An M4 button-head screw, 10 mm long, fastens the left rear corner of a drone's thin plastic belly cover to a fixed lug. This part goes behind the cover's skin and takes the screw's clamping force. With the screw's axis and the lug's outer face as datum, the skin's inside lies about 8 mm out at the axis, 4 out at 11 below it and 12 out at 11 above. The head, 7.6 across and 2.2 high, has to end below the skin's outside, and at least 6 mm of thread must enter the lug. The cover comes off for every payload change. Yearly need: 100.

The skin slopes and is too thin to carry a screw head, so a block fills the wedge between it and the lug. It is 24 by 22 mm, which spreads the cover's own loads over a bonded face. The outer side follows the skin, less 0.2 for glue. That face slopes and curves, so the pad is sintered in PA12 rather than machined.

The head sits on 3 mm of solid nylon with a 4.5 hole. That leaves 7 mm of the screw for the lug. An 8.6 mm well leads out from the seat, wide enough for the 7.6 head, which ends well inside the skin. The flat inner face bears directly on the lug, so tightening the screw squeezes the pad and doesn't bend the cover.

CAD program (build123d, mm):

```python
"""Chin pad left."""

import math
from functools import cache
from build123d import *

BELLY, KEEL = 170, 3  # the belly rises 3 degrees from its keel, as draft
POD = [(-556, 7, 257, 264, 4, 250), (-547, 27, 255, 282, 17, 236), (-517, 57, 253, 314, 39, 213), (-460, 92, 252, 357, 67, 186),
       (-380, 113, 250, 389, 88, 168), (-300, 120, 248, 402, 93, 165), (-215, 116, 246, 394, 88, BELLY), (-100, 111, 242, 372, 81, BELLY),
       (20, 108, 240, 352, 79, BELLY), (165, 106, 238, 338, 80, BELLY), (300, 102, 238, 328, 83, BELLY), (415, 90, 238, 310, 77, BELLY),
       (490, 74, 239, 291, 60, 178), (566, 45, 241, 277, 28, 203)]
SCREW_WELL = 8.6
CHIN_SCREW = (94, -246, 202)
CHIN_LUG = 3
POD_WALL = 1.6
BOND = 0.2
DEADRISE = math.tan(math.radians(KEEL))
X = Vector(1, 0, 0)
CUT, UP, FAR = Mode.SUBTRACT, (Align.CENTER, Align.CENTER, Align.MIN), 700


def block(x0, x1, y0, y1, z0, z1, mode=Mode.ADD, at=Location()):
    with Locations(at * Pos((x0 + x1) / 2, (y0 + y1) / 2, (z0 + z1) / 2)):
        Box(abs(x1 - x0), abs(y1 - y0), abs(z1 - z0), mode=mode)


def post(start, way, d, length, mode=Mode.ADD, at=Location()):
    with Locations(at * aim(start, way)):
        Cylinder(d / 2, length, align=UP, mode=mode)


def aim(at, way):
    return Plane(Vector(at), z_dir=way).location


def between(rows, count):
    """Rows at even steps on curves that pass through the given ones and never overshoot them."""
    steps = [math.hypot(b[0] - a[0], max(abs(v - u) for u, v in zip(a[1:], b[1:]))) for a, b in zip(rows, rows[1:])]
    rates = [[(v - u) / h for u, v in zip(a, b)] for a, b, h in zip(rows, rows[1:], steps)]
    slopes = [rates[0], *([2 * p * q / (p + q) if p * q > 0 else 0 for p, q in zip(a, b)] for a, b in zip(rates, rates[1:])), rates[-1]]
    out = []
    for i in range(count):
        s, k = i * sum(steps) / (count - 1), 0
        while k < len(steps) - 1 and s > steps[k]:
            s, k = s - steps[k], k + 1
        t, h = s / steps[k], steps[k]
        out.append([(1 + 2 * t) * (1 - t) ** 2 * a + t * (1 - t) ** 2 * h * p + t * t * (3 - 2 * t) * b + t * t * (t - 1) * h * q
                    for a, b, p, q in zip(rows[k], rows[k + 1], slopes[k], slopes[k + 1])])
    return out


def slope(rows, k, column):
    a, b = rows[max(k - 1, 0)], rows[min(k + 1, len(rows) - 1)]
    return (b[column] - a[column]) / (b[0] - a[0])


def leaning(rows, k, column):
    """How much wider a wall is across the rows than square to itself, where that column slopes."""
    return math.hypot(1, slope(rows, k, column))


@cache
def pod_rows(wall, count):
    rows = between(POD, count)
    inset = []
    for k, row in enumerate(rows):
        shift = wall * slope(rows, k, 1) / leaning(rows, k, 1)
        inset.append([row[0] + shift, *(row[c] + shift * slope(rows, k, c) + way * wall * leaning(rows, k, c) for c, way in enumerate((-1.05, 0, -1, -0.7, 1), 1))])
    return inset


def pod_edges(y, w, chine, top, b, belly):
    """A domed back from chine to chine, sloping sides, round bilges and a nearly flat belly."""
    h, at = top - chine, lambda x, z: Vector(x, y, z)
    dome = [(w, 0), (0.97 * w, 0.44 * h), (0.62 * w, 1.38 * h)]
    back = Edge.make_bezier(*[at(x, chine + z) for x, z in dome], *[at(-x, chine + z) for x, z in dome[::-1]])
    keel, bilge = at(0, belly), belly + b * DEADRISE
    left, right = ([at(s * w, chine), at(s * b, bilge) * 0.78 + at(s * w, chine) * 0.22, at(s * b, bilge), at(s * b, bilge) * 0.8 + keel * 0.2] for s in (1, -1))
    return [back, Edge.make_line(*right[:2]), Edge.make_bezier(*right[1:]), Edge.make_line(right[3], keel),
            Edge.make_line(keel, left[3]), Edge.make_bezier(*left[:0:-1]), Edge.make_line(left[1], left[0])]


@cache
def pod(wall=0):
    """The pod, or the room that a wall of that thickness leaves in it."""
    return Solid.make_loft([Wire(pod_edges(*row)) for row in pod_rows(wall, 40)])


def fitted(features):
    """Features trimmed to the inside of the pod, less the glue line."""
    return features.part & pod(POD_WALL + BOND)


@cache
def make_chin_pad_left():
    """The seat of a sunk screw, behind the belly cover's skin.

    It lies where it sits in the drone, x to the left, y aft, z up: the screw's axis is at y = -246, z = 202, and the lug's outer face at x = 91."""
    x, y, z = CHIN_SCREW
    with BuildPart() as pad:
        block(x - CHIN_LUG, FAR, y - 12, y + 12, z - 11, z + 11)
    with BuildPart() as piece:
        add(fitted(pad))
        post((x - CHIN_LUG, y, z), X, 4.5, CHIN_LUG, CUT)
        post(CHIN_SCREW, X, SCREW_WELL, 30, CUT)
    return piece.part


result = make_chin_pad_left()
```
